A cabinet door is bolted by two flat latch rods, one going up and one down. Near its tip, each rod needs a guide fixed to the door's inner face.

- The rod is 18 mm wide and 6 mm thick, wide side parallel to the door. Its centre runs 24.6 mm from the door's inner face.
- It slides 30 mm lengthwise and leans up to 4.4° sideways as its crank turns.
- When someone pulls the door, the rod drags the guide away from the door with 110 N. A jammed rod pushes it sideways with 50 N.
- The door is 2 mm steel sheet, and its outer face must stay unbroken.
- Guide and door are powder coated together, about 80 µm thick, and the rod must still run freely.
- 800 a year, two to a cabinet.

The guide is a small angle of 2.5 mm galvanised DX51D, laser cut and bent once. Its 32 × 22 mm foot is spot welded to the door, so the outer face stays unbroken. A broad, flat electrode on that side keeps the weld's mark faint.

The standing leg has a closed window, 19 × 6.6 mm, centred 24.6 mm from the door. Leaning 4.4° through 2.5 mm of sheet, the 18 mm rod needs 18.2 mm of width, so 19 is enough. Across the thickness, 0.6 mm of play shrinks to about 0.44 after coating.

The window leaves 6.5 mm of metal at each side and 5.7 mm beyond the rod, which hold the rod when the door is pulled. The 110 N then bends the foot about 11 mm from its weld: 1.2 N m on 33 mm³, or 36 MPa. The sideways push acts in the plane of the leg, where it is stiff.

The part in build123d (millimetres):

```python
"""Rod guide. The door's inner face is z = 0 and the guide stands toward -z; the rod runs along y."""

from build123d import *

BODY_T = 2.5  # 12 gauge in the nearest stock sheet
DOOR_T = 2  # 14 gauge
STRIKE = 23  # from the door's outer face to the back of the cabinet's front edge, behind which the rods catch
LATCH_PLAY = 0.6
ROD_W = 18
ROD_T = 6
ROD_FACE = STRIKE + LATCH_PLAY
ANGLE_FOOT = 22
GUIDE_W = 32


def bent(t, *points, r=None):
    """Section of sheet t thick that lies to the left of the path, with inside radius r."""
    r, path = r or t, [Vector(point) for point in points]
    left = [Vector(0, 0, 1).cross(b - a).normalized() for a, b in zip(path, path[1:])]
    turns = list(zip(left[:1] + left, left + left[-1:]))
    other = [p + (a + b) * t / (1 + a.dot(b)) for p, (a, b) in zip(path, turns)]
    with BuildSketch(mode=Mode.PRIVATE) as section:
        Polygon(*path, *other[::-1], align=None)
        for p, q, (a, b) in list(zip(path, other, turns))[1:-1]:
            for corner, radius in zip((p, q) if a.cross(b).Z < 0 else (q, p), (r, r + t)):
                fillet(section.vertices().sort_by_distance(corner)[0], radius)
    return section.sketch


def door_angle(height, length):
    """An angle with its foot on the door's inner face."""
    with BuildPart(mode=Mode.PRIVATE) as angle:
        with BuildSketch(Plane.YZ):
            add(bent(BODY_T, (0, -height), (0, 0), (-ANGLE_FOOT, 0)))
        extrude(amount=length / 2, both=True)
    return angle.part


rod = ROD_FACE + ROD_T / 2 - DOOR_T
with BuildPart() as guide:
    add(door_angle(rod + 1.5 * ROD_T, GUIDE_W))
    with BuildSketch(Plane.XZ):
        with Locations((0, -rod)):
            Rectangle(ROD_W + 1, ROD_T + LATCH_PLAY)  # the rod rocks as the crank turns
    extrude(amount=BODY_T, mode=Mode.SUBTRACT)

result = guide.part
```
